This is the magnet body of a spring-applied motor brake. When its coil is live it must pull in a steel armature against 96 N of springs, also when hot. Datum: the pole face and the axis.

- Armature: 52 mm across, 2.8 mm thick, 0.2 mm from the pole face with the coil off.
- Coil on its bobbin: 16.6 mm long, bore 22.2 mm, outside 39.8 mm; about 327 ampere-turns when hot.
- Six springs, 3.8 mm across, on a 46 mm circle from 0 degrees; each must be 14 mm long when it presses on the armature.
- Three M3 button-head screws (head 5.7 x 1.65 mm) from behind, on a 47 mm circle at 30, 150 and 270 degrees.
- Coil socket at 90 degrees: 4.25 mm wide, from 0.3 to 3.5 mm below the pole face.
- A fitter's M4 screw passes along the axis.
- Room: 53 mm across, 21.1 mm behind the pole face.
- 12,000 a year.

The body must carry flux well and has a deep ring-shaped window, so it is pressed from soft iron powder and sintered with the window in it. Turning that window would make chips of a third of the blank. Holes and notch are machined, and the pole face is ground.

It is 52 mm across and 20.5 mm long. The window runs from 22 to 40 mm and is 17 mm deep. The 3.5 mm back offers 2π x 11 x 3.5 = 242 mm² to the flux, against 194 mm² in the armature, so the armature saturates first. At that flux the pull is about 180 N, nearly twice the springs.

Spring pockets of 4.2 mm are 13.8 mm deep, which with the 0.2 mm gap gives the 14 mm. They leave 0.9 mm of wall on either side. The screw heads sink into 2.2 mm counterbores that break out at the rim. A 4.5 mm bore clears the fitter's screw.

The part in build123d (millimetres):

```python
"""Brake core."""

from functools import cache
from math import cos, radians, sin
from build123d import *

BUTTON_BORE_D = 6.2
BUTTON_BORE_L = 2.2
BRAKE_D, BRAKE_BORE, BRAKE_L, BRAKE_GAP = 52, 4.5, 20.5, 0.15
SHIM_T = 0.05
POLE_GAP = BRAKE_GAP + SHIM_T
WINDOW_IN, WINDOW_OUT, WINDOW_L = 22, 40, 17
BRAKE_PCD, BRAKE_HOLE_D, BRAKE_ANGLES = 47, 3.3, (30, 150, 270)
SPRING_PCD, SPRINGS, SPRING_POCKET_D = 46, 6, 4.2
SPRING_L = 14
LEAD_NOTCH_W = 5
LEAD_NOTCH_L = 3.5
BRAKE_HOLES = [(BRAKE_PCD / 2 * cos(radians(a)), BRAKE_PCD / 2 * sin(radians(a))) for a in BRAKE_ANGLES]
SPRING_HOLES = [(SPRING_PCD / 2 * cos(radians(360 / SPRINGS * k)), SPRING_PCD / 2 * sin(radians(360 / SPRINGS * k))) for k in range(SPRINGS)]


def rounded(corners):
    """A closed outline through corners (x, y) or (x, y, radius)."""
    with BuildSketch() as sketch:
        with BuildLine():
            FilletPolyline([c[:2] for c in corners], radius=[c[2] if len(c) > 2 else 0 for c in corners], close=True)
        make_face()
    return sketch.sketch


def profile(corners):
    """A half section (radius, z), to be revolved about z."""
    return Plane.XZ * rounded(corners)


def box_corners(x0, x1, y0, y1, radius=0.0):
    return [(x0, y0, radius), (x1, y0, radius), (x1, y1, radius), (x0, y1, radius)]


@cache
def make_brake_core():
    """z = 0 is the pole face."""
    with BuildPart() as part:
        revolve(profile([(BRAKE_BORE / 2, 0), (WINDOW_IN / 2, 0), (WINDOW_IN / 2, -WINDOW_L), (WINDOW_OUT / 2, -WINDOW_L), (WINDOW_OUT / 2, 0),
                         (BRAKE_D / 2, 0), (BRAKE_D / 2, -BRAKE_L), (BRAKE_BORE / 2, -BRAKE_L)]), Axis.Z)
        with Locations(SPRING_HOLES):
            Hole(SPRING_POCKET_D / 2, SPRING_L - POLE_GAP)
        with Locations([Pos(x, y, -BRAKE_L) * Rot(X=180) for x, y in BRAKE_HOLES]):
            CounterBoreHole(BRAKE_HOLE_D / 2, BUTTON_BORE_D / 2, BUTTON_BORE_L)
        # notch for the coil's socket
        extrude(rounded(box_corners(-LEAD_NOTCH_W / 2, LEAD_NOTCH_W / 2, WINDOW_OUT / 2 - 1, BRAKE_D)), -LEAD_NOTCH_L, mode=Mode.SUBTRACT)
    return part.part


result = make_brake_core()
```
